A polyethylene track wheel needs a firm seat for its bearings, because plastic creeps and grows in the sun. This piece goes between wheel and bearings.

- The wheel's bore is 47.9 mm and 37 mm deep, measured from a lip at its back, the datum. The lip's hole is 36 mm.
- Two sealed 6004 bearings, 20 x 42 x 12 mm, sit at 0 to 12 mm and at 18 to 30 mm from the datum. Their inner rings are clamped on the axle with a spacer between.
- The axle's nut, 30 mm across flats, begins at 30 mm.
- Radial load: 1.25 kN. Side load: 300 N, which enters at the lip and pushes away from it.
- The wheel must not creep round or slip off at 35 K above the assembly temperature.
- 800 a year, for work in mud.

At 800 a year with two bearing seats each, the piece should run quickly on the lathe, so it is free-cutting steel from bar, blackened afterwards.

The outside is turned to 48 mm, then knurled. Over 35 K the plastic bore grows about 48 x 0.00018 x 35 = 0.3 mm, more than the 0.1 mm of press fit, so a smooth hub would come loose: at 48 mm it bites only 0.05 mm a side, where the bore grows 0.15 mm a side. A diamond knurl of 1 mm pitch therefore raises the outside to 48.6 mm over the crests; this bites (48.6 - 47.9) / 2 = 0.35 mm a side and keeps 0.2 mm of it at 35 K. The model shows the knurl as a plain cylinder over its crests. It is rolled before the seats are bored, so that the rolls don't squeeze them out of round. The length is 34 mm, 4 more than the bearings need, to spread the load on the plastic: 1250 / (48 x 34) = 0.8 MPa.

Each seat is bored to 41.98 mm for a light press on the bearing. Between them a 6 mm rib, with a 37 mm bore, gives each outer ring a shoulder of 2.5 mm. The side load goes from the lip into the hub and through the rib to the outer bearing, so no circlip is needed. The wall at the seats is 3 mm, without the raised crests. The second seat runs on to the open end, which leaves room round the nut. Lead-ins of 0.5 mm start the bearings.

The model, in OpenSCAD:

```openscad
// Wheel hub. A bearing is pressed in from each end, against the rib. Its knurl, drawn as a plain cylinder over the crests, bites deeper into the wheel than the plastic grows in the sun

$fn = 192;
eps = 0.01;

BEARING_WIDTH = 12;
// a steel hub holds both bearings
WHEEL_HUB_D = 48;
WHEEL_HUB_LENGTH = 34;
WHEEL_HUB_RIB = 6;
WHEEL_HUB_RIB_D = 37;
HUB_LEAD = 0.5;
HUB_SEAT_D = 41.98;
KNURL_D = 48.6;  // over the crests of a diamond knurl of 1 mm pitch, rolled on the outside turned to WHEEL_HUB_D


// A body about z from corners [radius, z].
module turned(profile) {
    rotate_extrude() polygon(profile);
}

function bush_profile(d, bore, length, c) = [
    [bore / 2 + c, 0],
    [d / 2 - c, 0],
    [d / 2, c],
    [d / 2, length - c],
    [d / 2 - c, length],
    [bore / 2 + c, length],
    [bore / 2, length - c],
    [bore / 2, c]
];

module hub() {
    difference() {
        union() {
            turned(bush_profile(KNURL_D, HUB_SEAT_D, WHEEL_HUB_LENGTH, HUB_LEAD));
            translate([0, 0, BEARING_WIDTH])
                cylinder(d = WHEEL_HUB_D, h = WHEEL_HUB_RIB);
        }
        translate([0, 0, -eps])
            cylinder(d = WHEEL_HUB_RIB_D, h = WHEEL_HUB_LENGTH + 2 * eps);
    }
}

hub();
```
